- Carries one motor of a racing quadcopter. Datum: hub centre, x along the arm, y across it.
- Motor axis at x = 110. Motors are up to 28 mm across, with M3 screws 16 and 19 mm apart on the diagonals at 45° to the arm, or M2 screws on a 12 mm circle, along and across it. The shaft end needs an 8 mm hole.
- Hub plates clamp both faces out to x = 29, with M3 screws at (21.4, -3.0) and (24.4, 5.1).
- Neighbouring arms begin at planes through the datum at +37° and -53° to the x axis. They should stop this arm from swinging.
- The same piece must serve on all four corners, either face up.
- A speed controller 17 mm wide is strapped on between hub and motor. Its leads may chafe through and must not short.
- Load: 10 N along the motor axis, plus crashes.
- 12,000 a year.

For stiffness I take carbon-epoxy, 4 mm thick, listed as phenolic laminate, the shop's nearest grade. It conducts, so the sheet alone misses the demand on chafed leads, and they need sleeves. A plain flat plate also works either way up. The shank is 19.5 mm wide to seat the speed controller. Thrust acts 81 mm beyond the clamp: 810 / 52 = 16 MPa, and about 20 MPa at a screw hole. The bend is small, about 0.3 mm at the motor with 55 GPa.

The root is mitred to the two given planes and held back 0.05 mm from each, so the arms butt before they can swing. Its sharp tip is cut off.

At the motor the arm flares to a 28 mm pad. Three lobes reach 15.8 mm from the axis, 1.8 mm beyond the largest motor, so a wall met at arm level touches the arm first. Diagonal slots, centres 7 to 10.3 mm out, take both M3 spacings; a cross of 2.2 mm slots takes M2. All of it is routed from one side with small cutters.

CAD program (CadQuery, mm):

```python
"""Arm."""

import math
import cadquery as cq

ARM_T = 4
M3_HOLE = 3.2
REACH, ARM_ANGLE = 110, 53  # angle from the quadcopter's fore-and-aft axis
ARM_W, PAD_R = 19.5, 14
FLARE_FROM, FLARE_TO, FLARE_R = 85, 95, 23
LOBE_R, LOBE_PITCH, LOBE_TOP, LOBE_FOOT = 15.8, 60, 15, 21  # half angles at the top and the foot
SHAFT_HOLE, CROSS_W, CROSS_LONG, CROSS_SHORT = 8.2, 2.2, 19, 16.6
MOTOR_SLOT_FROM, MOTOR_SLOT_TO = 7, 10.3  # M3 on the 16 x 19 motor cross
ROOT_GAP, ROOT_TIP = 0.05, 3  # mitred roots lie 0.1 apart, set by the play of the bolt holes, so that no arm can swing
BOLT_ALONG, BOLT_ACROSS = 24.4, 5.1
STACK = 30.5  # standard 30.5 x 30.5 M3 flight stack


def turned(x, y, angle):
    c, s = math.cos(math.radians(angle)), math.sin(math.radians(angle))
    return x * c - y * s, x * s + y * c


def polar(radius, angle, about=(0, 0)):
    x, y = turned(radius, 0, angle)
    return about[0] + x, about[1] + y


SIN, COS = math.sin(math.radians(ARM_ANGLE)), math.cos(math.radians(ARM_ANGLE))

motor, half = (REACH, 0), ARM_W / 2
root = [(half * SIN / COS + ROOT_GAP / COS, half), turned(ROOT_GAP, ROOT_TIP / SIN, -ARM_ANGLE),
        turned(ROOT_TIP / COS, ROOT_GAP, -ARM_ANGLE), (half * COS / SIN + ROOT_GAP / SIN, -half)]
flank = [(FLARE_FROM, half), (FLARE_TO, PAD_R), (REACH, PAD_R)]
arm = (
    cq.Workplane("XY")
    .polyline(root + [(x, -y) for x, y in flank] + flank[::-1])
    .close()
    .extrude(ARM_T)
    .edges("|Z")
    .edges(cq.selectors.BoxSelector((FLARE_FROM - 1, -PAD_R - 1, 0), (FLARE_TO + 1, PAD_R + 1, ARM_T)))
    .fillet(FLARE_R)
)

arm = arm.union(cq.Workplane("XY").center(*motor).circle(PAD_R).extrude(ARM_T))
for way in (-LOBE_PITCH, 0, LOBE_PITCH):
    top = [polar(LOBE_R, way + a, motor) for a in (-LOBE_TOP, 0, LOBE_TOP)]
    lobe = (
        cq.Workplane("XY")
        .moveTo(*top[0])
        .threePointArc(top[1], top[2])
        .lineTo(*polar(PAD_R, way + LOBE_FOOT, motor))
        .lineTo(*motor)
        .lineTo(*polar(PAD_R, way - LOBE_FOOT, motor))
        .close()
        .extrude(ARM_T)
    )
    arm = arm.union(lobe)

shaft_cross = (
    cq.Workplane("XY", origin=(REACH, 0, 0))
    .circle(SHAFT_HOLE / 2)
    .extrude(ARM_T)
    .union(cq.Workplane("XY", origin=(REACH, 0, 0)).slot2D(CROSS_LONG, CROSS_W).extrude(ARM_T))
    .union(cq.Workplane("XY", origin=(REACH, 0, 0)).slot2D(CROSS_SHORT, CROSS_W, 90).extrude(ARM_T))
)
motor_slots = (
    cq.Workplane("XY", origin=(REACH, 0, 0))
    .polarArray((MOTOR_SLOT_FROM + MOTOR_SLOT_TO) / 2, 45, 360, 4)
    .slot2D(MOTOR_SLOT_TO - MOTOR_SLOT_FROM + M3_HOLE, M3_HOLE)
    .extrude(ARM_T)
)
bolt_holes = (
    cq.Workplane("XY")
    .pushPoints([(BOLT_ALONG, BOLT_ACROSS), turned(STACK / 2, STACK / 2, -ARM_ANGLE)])
    .circle(M3_HOLE / 2)
    .extrude(ARM_T)
)

result = arm.cut(shaft_cross).cut(motor_slots).cut(bolt_holes)
```
